Side pushers in a pallet fixture are driven by small air cylinders, and each cylinder must hang below the plate that carries its slide. The cylinder has a 56 mm square body, a 16 mm rod, and four M6 threads on a 32.5 mm square in its front face. That face is in one plane with the edge of the slide's plate, which is 14 mm thick and runs from 36.6 to 50.6 mm above the cylinder's axis; threads can be put into this edge. The cylinder pulls with 360 N to clamp and pushes with 480 N to open, amid weld spatter. The yearly need is 180.

Both faces lie in one plane, so one flat plate can join them, laser-cut from 6.35 mm S235 and painted. It is as wide as the cylinder, 56 mm, and 78.6 mm high, ending level with the top of the slide's plate.

Four 6.6 mm holes match the cylinder. Two more, on the same 32.5 mm spacing, sit 43.6 mm above the axis, at mid-height of the 14 mm edge. A 22 mm hole gives the rod 3 mm all round.

Bending sets the thickness. When the cylinder clamps, it peels the plate away from the edge: 360 N x 43.6 mm = 15.7 N m at the upper screws. There 42.8 mm of width is left between the holes, so the stress is 15,700 / 288 mm³ = 55 MPa. The opening stroke presses the plate against the edge's lower corner, and 480 N x 36.6 mm gives 47 MPa there.

CAD program (CadQuery, mm):

```python
"""Cylinder flange."""

import cadquery as cq

BOTH = (-1, 1)
T6 = 6.35
T25 = 25.4
CLEAR = {3: 3.4, 4: 4.5, 5: 5.5, 6: 6.6, 8: 9, 10: 11, 12: 13.5, 16: 17.5, 20: 22}


def grid(xs, ys):
    return [(x, y) for x in xs for y in ys]


def either(*sizes):
    """Each size to both sides."""
    return sorted({side * size for size in sizes for side in BOTH})


GUIDE_H = 27
PALLET_Z = 129
RAIL_Z = PALLET_Z - T25 - GUIDE_H
RAIL_SEAT = (152, 130, 14)
RAIL_GROOVE = 2
RAIL_SEAT_Z = RAIL_Z + RAIL_GROOVE - RAIL_SEAT[2]
PUSH_BODY = 56
PUSH_Z = 28
PUSH_BORE, DATUM_BORE = 32, 40  # the datum side's cylinders are the stronger, so that the others cannot press them off the end of their stroke
PUSH_PITCH = {PUSH_BORE: 32.5, DATUM_BORE: 38}  # ISO 15552
PUSH_SCREWS = {size: grid(either(pitch / 2), either(pitch / 2)) for size, pitch in PUSH_PITCH.items()}
PUSH_FLANGE_SCREWS = grid(either(PUSH_PITCH[PUSH_BORE] / 2), [RAIL_SEAT_Z + RAIL_SEAT[2] / 2 - PUSH_Z])

size = PUSH_BORE

half, top = PUSH_BODY / 2, RAIL_SEAT_Z + RAIL_SEAT[2] - PUSH_Z
flange = (
    cq.Workplane("XY")
    .moveTo(0, (top - half) / 2)
    .rect(PUSH_BODY, top + half)
    .extrude(T6)
    .edges("|Z")
    .fillet(5)
    .faces(">Z")
    .workplane(origin=(0, 0, T6))
    .hole(CLEAR[20])
    .faces(">Z")
    .workplane(origin=(0, 0, T6))
    .pushPoints(PUSH_SCREWS[size] + PUSH_FLANGE_SCREWS)
    .hole(CLEAR[6])
)

result = flange
```
